A rocking arm under a 150 kg cart carries a drive wheel and a castor. This piece holds the arm's pivot pin on the base plate. The arm pushes the pin upward, so the piece is pulled off the plate.

- Pin: 12 mm, its axis 30 mm above the plate.
- On the pin sits a sleeve, 68 mm long over its flanges and 32 mm across at most. It needs 0.6 mm of end play.
- Midway along the sleeve the arm, 8 mm thick, reaches down to 8 mm above the plate. It tilts by 2 degrees one way and 3 the other.
- Loads: 660 N upward, with a moment of 35 N m that tips the pin sideways, and 150 N along the cart.
- The pin sets the wheel's direction; half a degree of error is too much.
- The plate is 8 mm aluminium and can be drilled and tapped.
- Two a cart, 400 a year.

A fork bent from one piece of 5 mm steel holds the pin at both ends. Its ears stand 68.6 mm apart, the sleeve plus its play.

The tipping moment loads one ear more: 330 N + 35,000 / 73.6 = about 805 N, pulling up. Four M5 screws hold the foot, in lines 12.8 mm inside the ears' middles. That is as far out as their heads fit beside the bends. There the foot is weakened by the holes for two screws and a locating pin, and sees 805 x 12.8 / 146 = 71 MPa. Its 5 mm also leave 3 mm under the arm, and over 1.5 mm when the arm tilts.

The screws' clearance alone would let the fork turn by half a degree. Two 4 mm spring pins between the screws locate it instead. Their holes are drilled in the same jig as the pin's, after bending, and the pin's holes are reamed in line. The ears end 16 mm above the pin, with 16 mm corners cut off.

CAD program (build123d, mm):

```python
"""Pivot bracket."""

from itertools import pairwise
from build123d import *

SKIRT = 32  # lower edge above the floor
BASE_T = 8
FLOOR = SKIRT + BASE_T  # the base plate's top
PIVOT_Z = 70
BOSS_L = 62
BUSH_FLANGE_T = 3
PIVOT_END_PLAY = 0.3
FORK_T = 5
FORK_L = 50
FORK_R = 16
FORK_HOLES = (48, 34)
DOWEL_D = 4
FORK_HALF = BOSS_L / 2 + BUSH_FLANGE_T + PIVOT_END_PLAY + FORK_T
PIN_D = 12
CLEAR = {3: 3.4, 4: 4.5, 5: 5.5, 6: 6.6}  # clearance holes
UP = (Align.CENTER, Align.CENTER, Align.MIN)


def grid(dx, dy, x=0, y=0):
    """Corners of a rectangle about (x, y); a pair if one size is 0."""
    return [(x + a, y + b) for a in sorted({-dx / 2, dx / 2}) for b in sorted({-dy / 2, dy / 2})]


def beside(points, t):
    """The polyline that lies t to the left of points."""
    ways = [(Vector(b) - Vector(a)).normalized() for a, b in pairwise(points)]
    lefts = [Vector(-w.Y, w.X) for w in ways]
    mitres = [lefts[0], *((a + b) / (1 + a.dot(b)) for a, b in pairwise(lefts)), lefts[-1]]
    return [(x + m.X * t, y + m.Y * t) for (x, y), m in zip(points, mitres)]


def outline(points):
    """A polygon that faces +z, whichever way its points run."""
    turning = sum(a[0] * b[1] - b[0] * a[1] for a, b in pairwise([*points, points[0]]))
    with BuildSketch() as flat:
        Polygon(*(points if turning > 0 else points[::-1]), align=None)
    return flat.sketch


def folded(points, t, r):
    """Section of bent sheet: one face follows points, the other lies t to their left; r is the inner radius."""
    other = beside(points, t)
    with BuildSketch() as section:
        add(outline([*points, *other[::-1]]))
        for k in range(1, len(points) - 1):
            left = (Vector(points[k]) - Vector(points[k - 1])).cross(Vector(points[k + 1]) - Vector(points[k])).Z > 0
            for corner, radius in ((points[k], r + t * left), (other[k], r + t * (not left))):
                fillet(section.vertices().sort_by_distance((*corner, 0))[0], radius)
    return section.sketch


pin = PIVOT_Z - FLOOR
with BuildPart() as fork:
    with BuildSketch(Plane.XZ):
        add(folded([(-FORK_HALF, pin + FORK_R), (-FORK_HALF, 0), (FORK_HALF, 0), (FORK_HALF, pin + FORK_R)], FORK_T, FORK_T))
    extrude(amount=FORK_L / 2, both=True)
    chamfer(fork.edges().filter_by(Axis.X).group_by(Axis.Z)[-1], FORK_R)
    with Locations(Location((0, 0, pin), (0, 90, 0))):
        Cylinder(PIN_D / 2, 2 * FORK_HALF, mode=Mode.SUBTRACT)  # reamed in line
    with Locations(*grid(*FORK_HOLES)):
        Cylinder(CLEAR[5] / 2, FORK_T, align=UP, mode=Mode.SUBTRACT)
    with Locations(*grid(FORK_HOLES[0], 0)):  # drilled in the same jig as the pin's holes, so that the wheel runs straight
        Cylinder(DOWEL_D / 2, FORK_T, align=UP, mode=Mode.SUBTRACT)

result = fork.part
```
